The controller of a drone's camera unit sits in an open-topped plastic pot, and the camera hangs below it. This plate closes the pot and is what the whole unit hangs by. 100 a year. Datum: pot centre.

- The pot's rim is 94 x 84 mm with 20 mm corners. It has bosses for 2.9 mm tapping screws at (±38, ±27), and must be rainproof at the rim.
- Four silicone dampers from above, with 8 mm necks for a 2 mm panel, at (±36, 0) and (0, ±31).
- A rubber grommet for a 10 mm hole at the centre passes the cables.
- Two safety ties, 2.5 mm wide, come down at (±51, 0) and must catch the unit if the dampers pull out.
- The unit weighs 0.8 kg and sees 2.4 g: 19 N.

Each damper carries about 5 N, so weight counts for more than strength. Phenolic laminate, 2 mm thick to suit the dampers and the grommet, weighs about 21 g here; aluminium would be near 40 g. It also insulates over the controller. It is flat, so it is routed from sheet.

The outline follows the pot's rim, so the plate can be bedded on it in silicone all round. The ties have to pass outside the pot, 4 mm beyond its wall. A lug on each side, 12 mm wide, runs out to x = ±55.5 with a 3.4 mm hole for the tie. The inside corners where the lugs leave the rim have a 2 mm radius.

If the dampers let go, the ties hold the plate itself. The camera then hangs on the four pot screws, as it does in flight.

The part in build123d (millimetres):

```python
"""Damping plate. The pot's lid, bedded on it in silicone, with a lug for each safety tie."""

from collections import namedtuple
from build123d import *

PITCH = {2: 0.4, 2.5: 0.45, 3: 0.5, 4: 0.7, 6.35: 0.706, 7: 0.75, 12: 1}
CLEAR = {2: 2.4, 2.5: 2.9, 3: 3.4, 4: 4.5}
PLATE_T = 2
GROMMET_HOLE = 10
DAMPER_NECK = 8
TIE_X, TIE_LUG = 51, (55.5, 6)  # the safety ties pass outside the pot
DAMPERS = [(-36, 0), (36, 0), (0, -31), (0, 31)]
POT = (94, 84)
POT_CORNER = 20
POT_SCREWS = [(x, y) for x in (-38, 38) for y in (-27, 27)]
Z = Vector(0, 0, 1)
Bore = namedtuple("Bore", "at along d depth kind", defaults=["through"])  # through, blind, ream, tap, blind tap


def drill(bores):
    """Cuts holes; threads are plain at the major diameter, and a blind one has its core hole beyond."""
    cuts = [Solid.make_cylinder(b.d / 2, b.depth, Plane(b.at, z_dir=b.along)) for b in bores]
    cores = [Solid.make_cylinder(core(b.d) / 2, b.depth + 3 * PITCH[b.d], Plane(b.at, z_dir=b.along)) for b in bores if b.kind == "blind tap"]
    for tools in filter(None, (cuts, cores)):
        add(tools, mode=Mode.SUBTRACT)


def core(d):
    return {2: 1.6, 2.5: 2.05, 3: 2.5, 4: 3.3}[d]


def pierce(holes):
    drill([Bore((x, y, 0), Z, d, PLATE_T) for d, points in holes.items() for x, y in points])


TIE_HOLES = [(-TIE_X, 0), (TIE_X, 0)]
LID_HOLES = {CLEAR[3]: POT_SCREWS + TIE_HOLES, DAMPER_NECK: DAMPERS, GROMMET_HOLE: [(0, 0)]}

with BuildPart() as plate:
    with BuildSketch() as plan:
        RectangleRounded(*POT, POT_CORNER)
        RectangleRounded(2 * TIE_LUG[0], 2 * TIE_LUG[1], 3)
        fillet([v for v in plan.vertices() if abs(abs(v.X) - POT[0] / 2) + abs(abs(v.Y) - TIE_LUG[1]) < 0.01], 2)
    extrude(amount=PLATE_T)
    pierce(LID_HOLES)

result = plate.part
```
